Design the swinging lever that cushions a robot's base axis at both ends of its travel. It turns on a 20 mm post, 255 mm from the robot's axis, between the base's flat face and a lip 15.3 mm above it. Rubber blocks press on both its sides from 20 to 80 mm from the post, their free faces 39 mm apart. A 20 mm dog circles the robot's axis at 147 mm radius. It must pass freely through ±170° from the side opposite the lever, then strike with up to 15 kN, about 110 mm from the post. Turning parts fill everything within 127 mm of the robot's axis. The place is dusty and sometimes wet; 400 a year.

Travel fixes the nose. At 170° the dog's centre is 147 × sin 10° = 25.5 mm off the lever's middle line, so half the nose may be 15.5 mm at most. I make it 14, and contact comes at 170.6°. The tip reaches 119 mm from the post, which leaves 9 mm to the turning parts.

Between the blocks the lever widens to 40 mm, which preloads each block by 0.5 mm and centres the lever without rattle. Even if the block pushed at one point 50 mm out, bending would be 15,000 × 60 / 4,000 = 225 MPa, below the 355 MPa yield of S355.

The shape is flat, so it is laser-cut from 15 mm plate, with 0.3 mm left under the lip. Hot-rolled plate can be up to about 1 mm over size, and the lip would then clamp the lever so that it can't swing. Plate over 15.0 mm is therefore milled down to that before plating; thinner plate does no harm. The pivot hole is 20.3 mm. Rounded inner corners ease the step to the nose, and zinc plating protects it.

The model, in CadQuery:

```python
"""Stop lever. The post's centre is the origin, the base's flat face is z = 0, and the nose points along +x to the robot's axis."""

import math
import cadquery as cq

POST_ACROSS = 20  # a stop's steel post, which stands in a bored seat and is drawn down by a screw
LEVER_HALF = 20
LEVER_NOSE = 14
LEVER_THICK = 15
LEVER_PLAY = 0.3
LEVER = [(114, 5 - LEVER_NOSE, 5), (114, LEVER_NOSE - 5, 5), (96, LEVER_NOSE + 10, -10), (80, LEVER_HALF - 10, 10), (0, 0, LEVER_HALF), (80, 10 - LEVER_HALF, 10), (96, -LEVER_NOSE - 10, -10)]


def tangents(circles):
    """The straight runs of an outline, each as its two ends."""
    runs = []
    for (ua, va, ra), (ub, vb, rb) in zip(circles, circles[1:] + circles[:1]):
        turn = math.atan2(vb - va, ub - ua) - math.acos((ra - rb) / math.hypot(ub - ua, vb - va))
        nu, nv = math.cos(turn), math.sin(turn)
        runs.append(((ua + nu * ra, va + nv * ra), (ub + nu * rb, vb + nv * rb)))
    return runs


def outline(circles):
    runs = tangents(circles)
    profile = cq.Workplane("XY").moveTo(*runs[0][0])
    for (_, b), (c, _) in zip(runs, runs[1:] + runs[:1]):
        profile = profile.lineTo(*b).tangentArcPoint(c, relative=False)
    return profile.close()


result = (
    outline(LEVER)
    .moveTo(0, 0)
    .circle((POST_ACROSS + LEVER_PLAY) / 2)
    .extrude(LEVER_THICK)
)
```
